A floor scrubber's clean water is to be stored in its lower body, which is also its outside. Sizes in mm; x forward from the rear axle, y left, z up from the floor.

Needs:
- at least 85 litres that the pump can draw; filled by hand from above, drained at the lowest point
- stands on a steel deck at z 336, with M8 screw holes at (170, 450 and 730, ± 350) and (-360, ± 90) that allow 7 of growth each way
- outside flush with covers at y ± 425, and 7 further in behind a crease that slants from x 420 at the deck to x 220 at the top; a front cover starts at x 792, the upper shell at z 730
- M8 seats in its top for the upper shell, at (258, ± 380) and (-381, ± 147), and at z 450 for the switch panel, at (420 and 720, 365)
- holes for push-in fittings: filler cap 50, drain 22, two outlets and a level switch 16 each

Keep free:
- frame and electrics: |y| under 292, from x -293 forward
- rear tyres, 300 across, y 350 to 430, axle at z 150
- a moving hose under the tail: |y| under 140, up to z 330
- switch panel and its door on the left: from x 345 forward, above z 450
- a drain hose, 46 across, that leaves over the left rear corner at z 694, on a line from (150, 0) at 150 degrees from the x axis
- the upper shell's grip on the right, x 657 to 738 and down to z 702, with room for fingers

300 a year, indoors, with detergent.

One hollow piece this large, at 300 a year, points to rotational moulding in HDPE with a 6 mm wall; the mould is cheap and the moulding has no seam to leak.

The free space leaves a U: flanks 130 thick at the top and 123 at the deck, and a tail. The tail reaches down to z 190 on both sides of the hose, which makes two sumps, each with an outlet. Each also has a 22 drain hole in its floor, at (-374, ± 286), and takes a drain fitting of its own: without one, a sump would keep 24 of water under its outlet, about 0.8 litres. Wheel arches of 168 radius clear the tyres by 18.

Flat walls bulge. Above the deck, the 376 of water inside the walls pushes about 130 N on each 190 length of flank, so ten 25 mm holes in the inner wall take ties across to the outer skin. These holes lie under water: each tie, an HDPE rod, is welded to the skin at its tip and then all round in its hole.

The screws must not open a leak path. Closed bosses, each with a seat 20 across and 22 deep, therefore grow into the tank over pins in the mould. Edges are rounded by about 11, which helps the powder to build an even wall.

At the upright walls round the frame and the hose, the plastic shrinks onto the mould's core, and without draft it would stick. These walls therefore lean into the tank's room by 1 degree toward the floor, which is 7 over the 388 above the deck, and the core is drawn out downward. The fittings follow the wall: the outlets sit 9 further from the frame than its top edge, the level switch 6.

The lean takes about 4 litres. Filled to the top, the tank still holds about 115; 21 of them lie under the level switch, so the pump can draw about 94, and 85 are needed.

CAD program (CadQuery, mm):

```python
"""Body tank."""

from math import acos, atan2, cos, degrees, radians, sin, sqrt, tan
import cadquery as cq


def mirrored(corners):
    """The corners and their mirror images about v = 0."""
    return [*corners, *[(c[0], -c[1], *c[2:]) for c in reversed(corners) if c[1]]]


def rect(u0, u1, v0, v1, r=0):
    return [(u0, v0, r), (u1, v0, r), (u1, v1, r), (u0, v1, r)]


SIDE, WAIST = 425, 418  # half widths ahead of and behind the slanted crease
TAIL = -427
REAR_CORNER = (-222, 228)
SUMP_Z = 190
FLOOR_Z = 336
BODY_TOP = 724
BODY_FRONT, PANEL_REAR = 788, 98
WELL_HALF, WELL_REAR = 295, -297  # the black body is a U-shaped tank round this well, which is narrowest at the top
DRAFT = 1  # degrees: the walls round the well and the tunnel lean into the tank's room toward the floor, and the mould's core is drawn down
TANK_WALL = 6
SHELL_WALL = 4
PANEL_WALL = 3
ARCH_R, EDGE_R = 168, 11
TIE_X = range(-150, 611, 190)
TIE_Y = 100
TIE_Z = 500
TIE_D = 25
LUG_REACH = 40
CREASE_CENTRE, CREASE_R, CREASE_WIDTH = (-800, -50), 1278, 40
GRIP_X, GRIP_Z, GRIP_DEPTH = (632, 742), 667, 30
DOOR_REAR, DOOR_Z, FINGER_AT, FINGER_R = 343, 450, (720, 431, 468), 33  # a finger scoop lies under the door's edge
LUG_Y = 150
SIDES = (-1, 1)
DOME_HALF = 427
DOME_CENTRE = (150, 0, 700)
LAP = PANEL_WALL + 0.2  # the seats for the upper shell's feet lie this much further in
HOSE_BEARING = 150
HOSE_Z = 694
CLEAN_DRAIN_AT = (-374, -286)
WHEEL_R = 150
SUMP_PORT = (-215, 228)
EMPTY_AT = (120, 372)  # the float hangs beside the screw's boss at y 90, not over it
FILLER_AT = (540, -358)
BODY_BOLTS = mirrored([(170, 350), (450, 350), (730, 350), (-360, 90)])
SERVICE_BOLTS = [(420, 365), (720, 365)]
FOOT_X, FOOT_REACH, FOOT_WALL = 258, 40, DOME_HALF - SHELL_WALL + 0.4
FOOT_BOLTS = mirrored([(FOOT_X, FOOT_WALL - LAP - FOOT_REACH)])
INSERT_D = 20
INSERT_DEPTH = 22


def via(u, v):
    """In an outline: the way between the two neighbours is an arc through this point."""
    return (u, v, "arc")


def polar(r, angle, centre=(0, 0)):
    return (centre[0] + r * cos(radians(angle)), centre[1] + r * sin(radians(angle)))


def outline(corners, sketch):
    """A closed wire on a workplane through corners (u, v) or (u, v, radius)."""
    spots, nodes = [cq.Vector(*c[:2]) for c in corners], []
    for k, (corner, spot) in enumerate(zip(corners, spots)):
        if len(corner) == 2 or corner[2] in (0, "arc"):
            nodes.append((spot, corner[2:] == ("arc",)))
            continue
        a, b = (spots[k - 1] - spot).normalized(), (spots[(k + 1) % len(spots)] - spot).normalized()
        half, r = acos(a.dot(b)) / 2, corner[2]
        nodes += [(spot + a * (r / tan(half)), False), (spot + (a + b).normalized() * (r / sin(half) - r), True), (spot + b * (r / tan(half)), False)]
    here, through = nodes[0][0], None
    sketch = sketch.moveTo(here.x, here.y)
    for spot, on_arc in nodes[1:]:
        if on_arc:
            through = spot
            continue
        if through is not None:
            sketch = sketch.threePointArc(through, spot)
        elif (spot - here).Length > 1e-6:
            sketch = sketch.lineTo(spot.x, spot.y)
        here, through = spot, None
    return sketch.close()


def pad(axis, start, end, corners):
    """Extrudes an outline along an axis: (y, z) along x, (x, z) along y, (x, y) along z."""
    plane, way = {"x": ("YZ", 1), "y": ("XZ", -1), "z": ("XY", 1)}[axis]
    return outline(corners, cq.Workplane(plane).workplane(offset=way * start)).extrude(way * (end - start))


def pierce(body, holes, reach=9):
    """Drills through a shell: (diameter, point on its surface, direction) for each hole."""
    drills = []
    for d, spot, way in holes:
        spot, way = cq.Vector(spot), cq.Vector(way)
        drills.append(cq.Solid.makeCylinder(d / 2, 2 * reach, spot - way * reach, way))
    return body.cut(cq.Compound.makeCompound(drills), clean=False)


def end_arcs(tip, corner, half, inset=0):
    """One end in plan: the radius of its corners, the radius of its bow, and the angle from the x axis at which they meet."""
    r, depth = half - corner[1], abs(tip - corner[0])
    bow = (corner[1] ** 2 + depth**2 - r**2) / (2 * (depth - r))
    return r - inset, bow - inset, degrees(atan2(corner[1], bow - depth))


def end_line(tip, corner, half, inset=0, start=90):
    """That end from the right side round to the left; start is the corner's angle at which it begins."""
    (r, _, meet), way = end_arcs(tip, corner, half, inset), 1 if tip > 0 else -1
    on = lambda a, side: (corner[0] + way * r * cos(radians(a)), side * (corner[1] + r * sin(radians(a))))
    return [on(start, -1), via(*on((start + meet) / 2, -1)), on(meet, -1), via(tip - way * inset, 0), on(meet, 1), via(*on((start + meet) / 2, 1)), on(start, 1)]


def tail_seat(y, z):
    """A point on the tail's bow, and the direction out of it."""
    bow = end_arcs(TAIL, REAR_CORNER, WAIST)[1]
    out = cq.Vector(-sqrt(bow**2 - y**2), y, 0)
    return cq.Vector(TAIL + bow, 0, z) + out, out.normalized()


def insert_pockets(body, spots, way, w, root_r=2):
    """Pins in the mould, over which the wall grows into closed bosses: no insert reaches the water.

    way is 1 where the inserts open upward and -1 where they open downward.
    """
    r, depth = INSERT_D / 2 + w, INSERT_DEPTH + w
    root = [(r + root_r, 0), (r + root_r, -w), (r, -w, root_r)] if w else [(r, 0)]
    profile = [(way * c[0], way * c[1], *c[2:]) for c in [(0, 0), *root, (r, -depth, r - 1), (0, -depth)]]
    for spot in spots:
        body = body.cut(outline(profile, cq.Workplane("XZ", origin=spot)).revolve(360, (0, 0, 0), (0, 1, 0)))
    return body


def lean(z, top=BODY_TOP):
    """How far a wall with draft has moved into the tank's room at that height."""
    return (top - z) * tan(radians(DRAFT))


def tie_holes():
    """In the well's walls, square to the outer skin."""
    wall = WELL_HALF + lean(TIE_Z)
    holes = [(TIE_D, (x, side * wall, TIE_Z), (0, -side, 0)) for side, end in zip(SIDES, (BODY_FRONT, DOOR_REAR)) for x in TIE_X if x < end]
    for side in SIDES:
        spot, out = tail_seat(side * TIE_Y, TIE_Z)
        across = (spot.x - (WELL_REAR - lean(TIE_Z))) / out.x
        holes.append((TIE_D, spot - out * across, out * -1))
    return holes


def body_form(w=0):
    """The black body as one solid; with w, the room inside a wall of that thickness."""
    body = pad("z", SUMP_Z + w, BODY_TOP - w, [*end_line(TAIL, REAR_CORNER, WAIST, w), (BODY_FRONT - w, WAIST - w), (BODY_FRONT - w, w - WAIST)])
    for side in SIDES:
        ramp = [(CREASE_R - CREASE_WIDTH, side * (WAIST - w)), (CREASE_R, side * (SIDE - w), 60 - w), (2000, side * (SIDE - w)), (2000, side * (WAIST - w))]
        flank = outline(ramp, cq.Workplane("XY", origin=(CREASE_CENTRE[0], 0, CREASE_CENTRE[1]))).revolve(60, (0, 0, 0), (0, -1, 0))
        body = body.union(flank.intersect(pad("y", -500, 500, rect(0, BODY_FRONT - w, SUMP_Z + w, BODY_TOP - w))))
    foot = w + lean(0)
    well = rect(WELL_REAR - foot, 1000, -WELL_HALF - foot, WELL_HALF + foot, 65 + foot)
    body = body.cut(outline(well, cq.Workplane("XY")).extrude(800, taper=DRAFT))
    arch = lambda angle: polar(ARCH_R + w, angle, (0, WHEEL_R))
    toe = degrees(acos((PANEL_REAR - 4 - w) / (ARCH_R + w)))
    body = body.cut(pad("y", -500, 500, [(-300, 100), (-300, SUMP_Z + w), (-178 - w / 2, SUMP_Z + w, 40 - w), arch(145), via(*arch(100)), arch(toe), (PANEL_REAR - 4 - w, FLOOR_Z + w, 4 + w), (900, FLOOR_Z + w), (900, 100)]))
    mouth = 150 + w + lean(100, FLOOR_Z)
    body = body.cut(pad("x", -500, -250, [(-mouth, 100), (mouth, 100), (150 + w, FLOOR_Z + w, 8 + w), (-150 - w, FLOOR_Z + w, 8 + w)]))  # tunnel for the suction hose
    body = body.cut(pad("y", 250, 500, rect(DOOR_REAR - w, 900, DOOR_Z - w, 800, 22 + w)))
    grip = pad("y", -500, GRIP_DEPTH - SIDE + w, rect(GRIP_X[0] - w, GRIP_X[1] + w, GRIP_Z - w, 800, 18 + w))
    body = body.cut(grip.faces(">Y").edges().fillet(6 + w))
    channel = pad("x", 400, 800, rect(-28 - w, 28 + w, HOSE_Z - 30 - w, 800, 26 + w))
    body = body.cut(channel.rotate((0, 0, 0), (0, 0, 1), HOSE_BEARING).translate((DOME_CENTRE[0], 0, 0)))
    solid = body.val()
    body = body.edges().filter(lambda edge: is_sharp(edge, solid)).fillet(EDGE_R - 0.9 * w)  # the wall builds up a little in corners
    body = body.cut(cq.Workplane("YZ", origin=FINGER_AT).sphere(FINGER_R + w))
    body = insert_pockets(body, floor_inserts(), -1, w)
    return insert_pockets(body, top_inserts(), 1, w, 4.2)


def is_sharp(edge, solid):
    """Whether the faces at an edge meet at more than 25 degrees."""
    middle = edge.positionAt(0.5)
    normals = [face.normalAt(middle) for face in edge.ancestors(solid, "Face").Faces()]
    return degrees(normals[0].getAngle(normals[-1])) > 25


def floor_inserts():
    return [(*s, FLOOR_Z) for s in BODY_BOLTS]


def top_inserts():
    return [*[(*s, DOOR_Z) for s in SERVICE_BOLTS], *[(*s, BODY_TOP) for s in FOOT_BOLTS + lug_spots(-LUG_REACH)]]


def lug_spots(reach):
    seats = [tail_seat(side * LUG_Y, 0) for side in SIDES]
    return [(spot + out * reach).toTuple()[:2] for spot, out in seats]


def empty_seat():
    """The level switch sits above the tunnel that parts the two sumps, and leaves 21 litres"""
    return (WELL_REAR - lean(EMPTY_AT[1]), *EMPTY_AT), (1, 0, 0)


def body_holes():
    ports = [(16, (SUMP_PORT[0], side * (WELL_HALF + lean(SUMP_PORT[1])), SUMP_PORT[1]), (0, -side, 0)) for side in SIDES]
    drains = [(22, (*spot, SUMP_Z), (0, 0, -1)) for spot in mirrored([CLEAN_DRAIN_AT])]  # one for each sump
    return [*drains, (50, (*FILLER_AT, BODY_TOP), (0, 0, 1)), (16, *empty_seat()), *ports, *tie_holes()]


result = pierce(body_form().cut(body_form(TANK_WALL)), body_holes())
```
